A 20 t transfer cart has a flat deck, 3,500 mm along its travel. This part is the middle stretch of that deck. Sizes are from its centre, x along the travel and y across it.

- Below it, 10 mm webs of girders run along y at x = ±400 and ±1,200, and edge channels at x = ±1,600.
- 10 mm ribs run along x, from channel to channel, at y = 0, ±470 and ±940.
- The neighbouring deck plates meet it at y = ±940, flush on top.
- Skirts hang below, with their outsides at x = ±1,740; the deck must cover them.
- The load rests on loose bearers laid along x. At worst, one 1,000 mm long brings 68 kN, anywhere on the deck.
- The laser bed takes 4 m by 2 m.
- Used indoors, in grinding dust. 20 a year.

The plate has to carry a bearer between two ribs and still fit the laser bed. At 3,500 × 1,880 mm it does fit, and its long edges end on the middle of the ribs at ±940, so each butt seam is backed by steel nearly all the way from one edge channel to the other.

The thickness follows from the 470 mm bay. A bearer brings 68,000 / 1,000 = 68 N/mm. On a strip held at both ribs, the worst position gives 68 × 470 × 4/27 = 4,730 N mm per mm of width. At 12 mm the section modulus is 24 mm³ per mm, so the stress is 197 MPa, even without help from the girders; S235 yields at 235. At 10 mm it would be 284 MPa, past yield.

The plate overhangs each skirt by 10 mm. It has no holes: everything below is welded on, and dust and water have no way through. It is laser cut and painted with the frame.

The part in build123d (millimetres):

```python
"""Deck middle."""

from build123d import *

WIDTH = 3500
DECK_T = 12
DECK_MIDDLE = 1880  # three plates, butt welded over ribs


def outline(corners):
    """A polygon. A third number rounds that corner, or chamfers it if it is negative."""
    with BuildSketch() as sketch:
        Polygon(*[corner[:2] for corner in corners], align=None)
        for x, y, size in (corner for corner in corners if len(corner) == 3):
            vertex = sketch.vertices().sort_by_distance((x, y, 0))[0]
            fillet(vertex, size) if size > 0 else chamfer(vertex, -size)
    return sketch.sketch


def oblong(width, height, *corner):
    return [(sx * width / 2, sy * height / 2, *corner) for sx, sy in ((1, 1), (-1, 1), (-1, -1), (1, -1))]


corners = oblong(WIDTH, DECK_MIDDLE)
thickness = DECK_T
holes = ()

with BuildPart() as part:
    extrude(outline(corners), thickness / 2, both=True)
    for x, y, d in holes:
        with Locations((x, y)):
            Hole(d / 2)

result = part.part
```
